Clippings and stones must be kept off the belt drive under a mower's deck plate, and this cover does it. Zero is the deck's underside on the crankshaft axis. A 104 mm pulley turns there and a 60 mm one 220 mm behind, both 2 to 22 mm down; the rear shaft ends 33 mm down. A still clutch housing, 102 mm across, fills the crankshaft axis from 24 to 58 mm down. The socket for its lead stands out to 62 mm behind the axis and reaches 35 mm down. The cutter's wings sweep past 55 mm down. A ring wall of 260 mm inside radius surrounds it all. Near the rear pulley, the washers of two alternator bolts come within 62.9 mm of the centreline. It must come off for belt changes. 600 a year, in wet grass.

The belt needs a pan with a floor and sides, so I fold it from 2 mm S235 sheet. Inside it is 120 mm wide, 8 mm clear of the large pulley, and its outer faces just pass the alternator's washers. At 36 mm deep it clears the clutch's socket by 1 mm and the rear shaft's end by 3 mm, and stays about 17 mm above the cutter's wings.

The clutch housing closes the pan's own hole: at 104 mm it leaves a 1 mm gap all round. The front is folded up, with 6 mm reliefs at the corners where the bends meet. Above them it is 124 mm wide and covers the ends of the sides; at the 112 mm between the reliefs it would leave a slot 4 mm wide at each corner. The back stays open and follows the ring wall, which serves as its back wall. Its edge is cut to a radius of 258.5 mm about the crankshaft axis, 1.5 mm off that wall; straight cuts would stand up to 3.7 mm off. Feet folded outward take four M6 screws from below, so the pan drops off once the cutter is removed; they end ahead of the alternator's bolts. Behind them the sides run straight up to 1 mm below the deck; cut off below the feet's bends, they would leave 4.5 mm open for 83 mm. A notch 1 mm wide parts them from the feet, so that these can be folded.

Powder coating protects it. After coating, the corner reliefs are filled with polyurethane sealant, as clippings and small stones would pass a 6 mm hole. The widest gap left is then the 1.5 mm at the ring wall.

The model, in FreeCAD:

```python
"""Belt guard."""

import math
import FreeCAD as App
import Part
from FreeCAD import Vector

SIDES = (-1, 1)  # right, left
SHEET = 2
CLEAR = {4: 4.5, 6: 6.6, 8: 9, 10: 11, 12: 13.5}  # clearance holes, ISO 273
PLAY = 0.5  # between the sides' ends and the front, and from the feet's bends to the cut below them
SKIRT_R = 263
CLUTCH_D = 102
CLUTCH_GAP = 1
GUARD_R, GUARD_DEPTH, GUARD_FOOT, GUARD_FOOT_END, GUARD_EAR = 60, 36, 76, -168, 12  # the belt guard's inside, and its feet, from the crankshaft
GUARD_TAIL = 258.5  # radius of its back edge, 1.5 off the skirt's inside
GUARD_GAP = 1  # from the deck to the front and to the sides behind the feet, and the width of the notch at each foot's end
GUARD_SCREWS = [(x, s * 80) for s in SIDES for x in (-140, 44)]
YZ = App.Rotation(Vector(1, 1, 1), 120)  # a profile's u along y, v along z, normal +x
XZ = App.Rotation(Vector(1, 0, 0), 90)  # u along x, v along z, normal -y


def polar(centre, radius, angle):
    return centre[0] + radius * math.cos(math.radians(angle)), centre[1] + radius * math.sin(math.radians(angle))


def heading(p, q):
    return math.degrees(math.atan2(q[1] - p[1], q[0] - p[0]))


def rounded(corners):
    """A face with straight sides; a corner is (u, v), or (u, v, radius) where it is rounded."""
    points = [Vector(c[0], c[1], 0) for c in corners]
    bends = []
    for i, corner in enumerate(corners):
        p = points[i]
        if len(corner) == 2:
            bends.append([p])
            continue
        radius = corner[2]
        back = (points[i - 1] - p).normalize()
        ahead = (points[(i + 1) % len(points)] - p).normalize()
        half = back.getAngle(ahead) / 2
        start = p + back * (radius / math.tan(half))
        end = p + ahead * (radius / math.tan(half))
        middle = p + (back + ahead).normalize() * (radius / math.sin(half) - radius)
        bends.append([start, middle, end])
    edges = []
    for bend, following in zip(bends, bends[1:] + bends[:1]):
        if len(bend) == 3:
            edges.append(Part.Arc(*bend).toShape())
        edges.append(Part.LineSegment(bend[-1], following[0]).toShape())
    return Part.Face(Part.Wire(edges))


def folded(line, t, tightest=1):
    """The section of a folded sheet that lies to the left of the line, with an inside radius of so many thicknesses."""
    inside, outside = tightest * t, (tightest + 1) * t
    ways = [heading(p, q) for p, q in zip(line, line[1:])]
    near, far = [line[0]], [polar(line[0], t, ways[0] + 90)]
    for corner, before, after in zip(line[1:], ways, ways[1:]):
        turn = (after - before + 180) % 360 - 180
        near.append((*corner, outside if turn > 0 else inside))
        far.append((*polar(corner, t / math.cos(math.radians(turn / 2)), before + turn / 2 + 90), inside if turn > 0 else outside))
    return rounded(near + [line[-1], polar(line[-1], t, ways[-1] + 90)] + far[::-1])


def extruded(face, start, rotation, length):
    """The face, placed at the start and extruded along its normal."""
    face.Placement = App.Placement(start, rotation)
    return face.extrude(rotation.multVec(Vector(0, 0, length)))


def make_belt_guard():
    """A pan that shuts belt and pulleys off from the cutter. The crankshaft is at the origin, the deck's underside at z = 0."""
    r, top, floor, outer, relief = GUARD_R, -GUARD_GAP, -GUARD_DEPTH, GUARD_R + SHEET, 3 * SHEET
    ear = GUARD_SCREWS[-1][1] + GUARD_EAR
    bottom = floor - SHEET

    guard = extruded(folded([(ear, 0), (r, 0), (r, floor), (-r, floor), (-r, 0), (-ear, 0)], SHEET),
                     Vector(r - PLAY, 0, 0), YZ, GUARD_FOOT_END + PLAY - r)
    # behind the feet the sides run straight up, past the alternator's bolts
    guard = guard.fuse(extruded(folded([(r, top), (r, floor), (-r, floor), (-r, top)], SHEET),
                                Vector(GUARD_FOOT_END, 0, 0), YZ, -SKIRT_R - GUARD_FOOT_END)).removeSplitter()

    outline = Part.makeBox(r + SKIRT_R, 2 * GUARD_FOOT, -bottom, Vector(-SKIRT_R, -GUARD_FOOT, bottom))
    outline = outline.common(Part.makeCylinder(GUARD_TAIL, -bottom, Vector(0, 0, bottom)))
    ears, holes = [], []
    for x, y in GUARD_SCREWS:
        e = GUARD_EAR
        square = rounded([(x - e, y - e, 6), (x + e, y - e, 6), (x + e, y + e, 6), (x - e, y + e, 6)])
        ears.append(square.extrude(Vector(0, 0, bottom)))
        holes.append(Part.makeCylinder(CLEAR[6] / 2, -bottom, Vector(x, y, bottom)))
    outline = outline.multiFuse(ears).removeSplitter().cut(holes)
    guard = guard.common(outline)

    # notches at the ends of the feet's bends
    notch = 2 * SHEET + PLAY
    guard = guard.cut(Part.makeBox(GUARD_GAP, 2 * ear, notch, Vector(GUARD_FOOT_END - GUARD_GAP, -ear, -notch)))
    # corner reliefs, filled with sealant after coating
    guard = guard.cut(Part.makeBox(2 * relief, 2 * outer, relief, Vector(outer - relief, -outer, bottom)))

    front = extruded(folded([(r, top), (r, floor), (outer - 2 * relief, floor)], SHEET),
                     Vector(0, outer - relief, 0), XZ, 2 * (outer - relief))
    # above the reliefs the front covers the sides' ends
    cover = Part.makeBox(SHEET, 2 * outer, top - bottom - relief, Vector(r, -outer, bottom + relief))
    guard = guard.multiFuse([front, cover]).removeSplitter()

    guard = guard.cut(Part.makeCylinder(CLUTCH_D / 2 + CLUTCH_GAP, SHEET, Vector(0, 0, bottom)))
    return guard.removeSplitter()


result = make_belt_guard()
Part.show(result)
```
